Design the small toothed wheel of the last belt stage in a robot's roll drive. It turns a 60-tooth pulley, 52 mm away, at a third of its own speed.

The belt is GT3 with 3 mm pitch and 15 mm wide. The wheel sits on a ground 10 mm shaft, between the shaft's 22 mm head (datum) and a loose 22 mm flange whose face lies 16 mm above. A screw in the shaft's end clamps the stack. The shaft carries a round-ended key, 3 wide and 8 long, centred 8 mm above the datum and standing 1.2 mm proud.

Peak torque is 2 N m, reversing, at up to 750 rpm. It runs dry under a cover. One per robot, 500 robots a year.

A third of 60 is 20 teeth, and that makes the wheel only 18.3 mm across. The question is whether a keyway still fits. The tooth grooves go down to 8.0 mm radius and the keyway up to 6.4, so about 1.5 mm remains at the keyway's corners. A larger key would thin that further.

The key takes 2 / 0.005 = 400 N on 5 × 1.2 mm, or 67 MPa, which 6061-T6 bears. The belt pulls with 2 / 0.00955 = 209 N, shared by about 7.6 teeth in mesh.

I part the wheel off toothed bar, ream it to 10 mm, face it to 16 and broach the keyway. The length gives the belt 0.5 mm on each side. The neighbours on the shaft already form the flanges, and key and clamp hold it, so it needs neither rims, hub nor set screws.

The model, in build123d:

```python
"""Pinion."""

import functools
import math
from build123d import *

def polar(r, angle, at=(0, 0)):
    return (at[0] + r * math.cos(math.radians(angle)), at[1] + r * math.sin(math.radians(angle)))


def circle_of(count, d, start=0, at=(0, 0)):
    return [polar(d / 2, start + k * 360 / count, at) for k in range(count)]


BELT_PITCH = 3
UNDER_PITCH = 0.76
TOOTH_DEPTH = 1.14
TOOTH_R = 0.95
TIP_R = 0.25
MODULE = BELT_PITCH / math.pi
ROLL_TEETH = (20, 60)
WIDE = 15
BELT_SIDE = 0.5


def pulley_d(teeth):
    return teeth * MODULE - UNDER_PITCH


BEARING = dict(bore=10, outer=26, width=8, flange=28, flange_t=2, rings=(14.8, 22))  # F6000
IDLER_KEY = (3, 8)
KEYWAY_TO = 6.4


def discs(d, at=((0, 0),)):
    with BuildSketch() as sketch:
        with Locations(*at):
            Circle(d / 2)
    return sketch.sketch


def boxes(w, h, r=0, at=((0, 0),)):
    with BuildSketch() as sketch:
        with Locations(*at):
            RectangleRounded(w, h, r) if r else Rectangle(w, h)
    return sketch.sketch


def outline(*points):
    with BuildSketch() as sketch:
        with BuildLine():
            Polyline(*points, close=True)
        make_face()
    return sketch.sketch


def pad(sketch, z0, z1, mode=Mode.ADD, on=Plane.XY):
    extrude(on.offset(z0) * sketch, z1 - z0, dir=on.z_dir, mode=mode)


def cut(sketch, z0, z1, on=Plane.XY):
    pad(sketch, z0, z1, Mode.SUBTRACT, on)


def turned(*profile, at=((0, 0),), mode=Mode.ADD, on=Plane.XY):
    """Revolves a profile of (diameter, z) about upright axes."""
    solid = revolve(Plane.XZ * outline(*[(d / 2, z) for d, z in dict.fromkeys(profile)]), Axis.Z, mode=Mode.PRIVATE)
    add([on.location * Pos(x, y) * solid for x, y in at], mode=mode)


def bore(d, z, depth, way=-1, at=((0, 0),), lead=0.5, angle=45):
    """A seat with its lead-in, at that angle to the axis."""
    turned((0, z), (d + 2 * lead, z), (d, z + way * lead / math.tan(math.radians(angle))), (d, z + way * depth), (0, z + way * depth), at=at, mode=Mode.SUBTRACT)


@functools.cache
def teeth_plan(teeth):
    """Section of the toothed bar that a pulley is cut from."""
    rim = pulley_d(teeth)
    with BuildSketch() as sketch:
        Circle(rim / 2)
        add(discs(2 * TOOTH_R, circle_of(teeth, rim + 2 * (TOOTH_R - TOOTH_DEPTH))), mode=Mode.SUBTRACT)
        fillet([v for v in sketch.vertices() if abs(math.hypot(v.X, v.Y) - rim / 2) < 0.001], TIP_R)
    return sketch.sketch


WIDE_FACE = WIDE + 2 * BELT_SIDE


def keyed_bore(z0, z1):
    """For the intermediate shaft and a DIN 6885 3 x 3 key."""
    bore(BEARING["bore"], z0, z1 - z0, 1)
    cut(boxes(KEYWAY_TO, IDLER_KEY[0], at=[(KEYWAY_TO / 2, 0)]), z0, z1)


with BuildPart() as part:
    pad(teeth_plan(ROLL_TEETH[0]), 0, WIDE_FACE)
    keyed_bore(0, WIDE_FACE)

result = part.part
```
